Air at up to 8 bar pushes this piston 16.7 mm to close a gripper's finger; a spring brings it back. Lengths are from its back face.

- Bore: 16 mm, anodised aluminium, 5 to 60 °C.
- It carries a 16 x 10 x 3 U-cup with lips to the rear, and a split ring magnet, 15.4 x 10 x 4.
- The spring, 15 mm outside with 1 mm wire, bears at 18 mm.
- A guide of 10 mm bore covers 50 to 68 mm at rest, and flares to 11.5 mm at 71 mm. After the full stroke its rear face, 12.5 mm across, must stop the piston.
- A link 3 mm thick and 5 mm wide turns on a 3 x 7.8 mm pin at 54.5 mm, held by the piston, and tilts up to 11°.
- The link takes at most 161 N of push. On an empty stroke it pulls forward with an estimated 360 N.
- Air in the spring's room must escape forward.
- Keep it light. 1,500 a year.

Acetal is light, which softens the blow of an empty stroke, and it slides well on anodising. It is turned in one chucking, then flats and fork are milled. The lands are 15.7 mm, since acetal swells more than the aluminium bore.

A shoulder at 33.3 mm meets the guide after 16.7 mm of travel. Ahead of it the stem is 9.85 mm, with two flats 8 mm apart that let the spring's air past. The pin is 0.2 mm shorter than the distance across the flats, so it doesn't stand out past them. It is pressed in 0.03 mm tight, and the guide keeps it in: after the full stroke the pin's rear edge, at 69.7 mm, is still inside the guide's flare.

The fork's 3.3 mm slit leaves two cheeks of 2.35 mm. Pushing, the pin bears with 161 / (3 x 4.7) = 11 MPa. Pulling is worse: 360 N over 23 mm² is 16 MPa, and about three times that at the hole's edge, above acetal's fatigue limit of around 30 MPa. That needs a life test. The nose runs 5 mm past the pin to back up the eye.

CAD program (FreeCAD, mm):

```python
"""Piston."""

import FreeCAD as App
import Part
from FreeCAD import Vector
from math import cos, radians, sin, sqrt

EDGE = 0.3  # broken edges and lead-ins
FORK_LEAD_IN = 0.4  # at the mouth of the fork's slit
PRESS_IN_ACETAL = 0.03
TUBE_L = 76
BORE = 16  # precision-drawn cylinder tube, H9 and Ra 0.4 inside
SPIGOT_L = 9
COLLAR_L = 9
HINGE_X = 6.5
HINGE_Z = 7.5
GUIDE_D = 10  # guides the piston's stem and keeps the piston pin in
PILOT_D, PILOT_L, PILOT_LEAD_IN = 12.5, 8, 1  # centres the spring and stops the piston
HEAD_END = -COLLAR_L - SPIGOT_L - PILOT_L
SWING = 95
HEEL_X, HEEL_Z = -8, -8  # the pin at the link's other end, from the finger's hinge
PIN_D = 3
LINK_L, LINK_W, LINK_T = 20, 5, 3
PISTON_D, PISTON_L = BORE - 0.3, 18  # acetal; the play covers the bore's coat, 60 C and the squeeze of an overtightened clamp
GROOVE_D = 10
SEAL_X = 4.5
SEAL_GROOVE_W = 3.5
MAGNET_X, MAGNET_GROOVE_W = 10.5, 4.2  # for a strapped-on switch
STEM_D, STEM_FLATS = GUIDE_D - 0.15, 8  # the flats vent the spring's room
FORK_SLIT_W = LINK_T + 0.3  # keeps the link in the middle
FORK_NOSE = 5  # ahead of the piston pin
FORK_BACK = LINK_W / 2 + 0.25  # behind it: the slit's floor stops the link where the pin's lead-in finds its eye


def pin_x(angle):
    """Where the piston pin stands when the finger has closed by this angle."""
    a = radians(angle)
    x = HINGE_X + HEEL_X * cos(a) - HEEL_Z * sin(a)
    z = HINGE_Z + HEEL_X * sin(a) + HEEL_Z * cos(a)
    return x - sqrt(LINK_L**2 - z**2)


TUBE_X = -COLLAR_L - TUBE_L
PISTON_X = TUBE_X + SPIGOT_L
STROKE = pin_x(SWING) - pin_x(0)
PISTON_PIN_X = pin_x(0) - PISTON_X
PISTON_STOP_X = HEAD_END - STROKE - PISTON_X
PISTON_NOSE_X = PISTON_PIN_X + FORK_NOSE


def outline(corners, z=0):
    """A face from corners (x, y)."""
    points = [Vector(x, y, z) for x, y in corners]
    return Part.Face(Part.makePolygon(points + points[:1]))


r, groove, pilot, stem = PISTON_D / 2, GROOVE_D / 2, PILOT_D / 2, STEM_D / 2
grooves = [corner for x, w in ((SEAL_X, SEAL_GROOVE_W), (MAGNET_X, MAGNET_GROOVE_W))
           for corner in ((x, r), (x, groove), (x + w, groove), (x + w, r))]
profile = outline([(0, 0), (0, r - EDGE), (EDGE, r), *grooves, (PISTON_L - EDGE, r), (PISTON_L, r - EDGE),
                   (PISTON_L, pilot), (PISTON_STOP_X - PILOT_LEAD_IN, pilot), (PISTON_STOP_X, pilot - EDGE), (PISTON_STOP_X, stem),
                   (PISTON_NOSE_X - 2 * EDGE, stem), (PISTON_NOSE_X, stem - 2 * EDGE), (PISTON_NOSE_X, 0)][::-1])
piston = profile.revolve(Vector(0, 0, 0), Vector(1, 0, 0), 360)

# Vent flats, and the fork for the link
flats = [Part.makeBox(PISTON_NOSE_X, PILOT_D, PILOT_D, Vector(PISTON_STOP_X, y, -PILOT_D / 2))
         for y in (STEM_FLATS / 2, -STEM_FLATS / 2 - PILOT_D)]
slit = Part.makeBox(PISTON_NOSE_X, FORK_SLIT_W, PILOT_D,
                    Vector(PISTON_PIN_X - FORK_BACK, -FORK_SLIT_W / 2, -PILOT_D / 2))
mouth = FORK_SLIT_W / 2 + FORK_LEAD_IN
lead_in = outline([(PISTON_NOSE_X - mouth, 0), (PISTON_NOSE_X, -mouth), (PISTON_NOSE_X, mouth)], -STEM_D)
lead_in = lead_in.extrude(Vector(0, 0, 2 * STEM_D))
for tool in (*flats, slit, lead_in):
    piston = piston.cut(tool)

pin_top, down = Vector(PISTON_PIN_X, STEM_FLATS / 2, 0), Vector(0, -1, 0)
sink = PIN_D / 2 + EDGE
piston = piston.cut(Part.makeCylinder((PIN_D - PRESS_IN_ACETAL) / 2, STEM_FLATS, pin_top, down))
piston = piston.cut(Part.makeCone(sink, 0, sink, pin_top, down))

result = piston.removeSplitter()
Part.show(result)
```
